An encoder's coupling has to turn without backlash, so a spring in each of its two slots keeps the driving tongue against the opposite flank. From the slot's middle plane, the tongue's near face lies at 3.5 mm and the floor of the spring's pocket at 4.55 mm; the pocket is 13.4 mm long and 5 mm deep, and the tongue touches the far flank out to 7 mm on each side of the axis. Turning the encoder takes up to 20 N mm during the hardest acceleration, the tongue slides a little at every turn in grease at about 110 °C, and 12,000 springs are needed a year.

To keep the tongue from tipping off its flank, the spring needs 20 N mm / 7 mm, about 3 N. I aim for twice that, and not much more, because the tongue slides on it.

Only 1.05 mm of depth is free, which suits a leaf. Hard 301 strip keeps its force at 110 °C and doesn't rust. It is blanked 5 mm wide from 0.25 mm strip and bent once to a shallow V 13 mm long. The ends rest on the pocket's floor and the rounded crown, R3 inside, bears on the tongue.

Free, the leaf stands about 1.3 mm high, so it is pressed by 0.26 mm. As a beam on a 13 mm span it has a rate of 27 N/mm and gives about 7 N. Bending stress is near 430 MPa, well inside what hard strip bears. When pressed flatter it still fits the pocket's length.

CAD program (CadQuery, mm):

```python
"""Coupling leaf."""

import math

import cadquery as cq

TONGUE_W = 7
LEAF = (13, 5, 0.25)
LEAF_R = 3
LEAF_ROOM = 1.05
LEAF_PRESS = 0.3


def leaf_line():
    """A shallow V: its ends on the pocket's floor, its crown on the tongue."""
    end = TONGUE_W / 2 + LEAF_ROOM - LEAF[2] / 2
    return [(-LEAF[0] / 2, end), (0, TONGUE_W / 2 + LEAF[2] / 2 - LEAF_PRESS), (LEAF[0] / 2, end)]


line = leaf_line()
thickness = LEAF[2]
radius = LEAF_R
width = LEAF[1]

(x0, y0), (xc, yc), (x1, y1) = line
slope = math.atan2(y1 - yc, x1 - xc)
dx = thickness / 2 * math.sin(slope)
dy = thickness / 2 * math.cos(slope)
rise = thickness / 2 / math.cos(slope)

strip = (
    cq.Workplane("XY")
    .polyline(
        [
            (x0 - dx, y0 - dy),
            (xc, yc - rise),
            (x1 + dx, y1 - dy),
            (x1 - dx, y1 + dy),
            (xc, yc + rise),
            (x0 + dx, y0 + dy),
        ]
    )
    .close()
    .extrude(width)
)

# The bend, inside and outside
strip = strip.edges("|Z").edges(cq.selectors.NearestToPointSelector((xc, yc + rise, width / 2))).fillet(radius)
strip = strip.edges("|Z").edges("<Y").fillet(radius + thickness)

result = strip
```
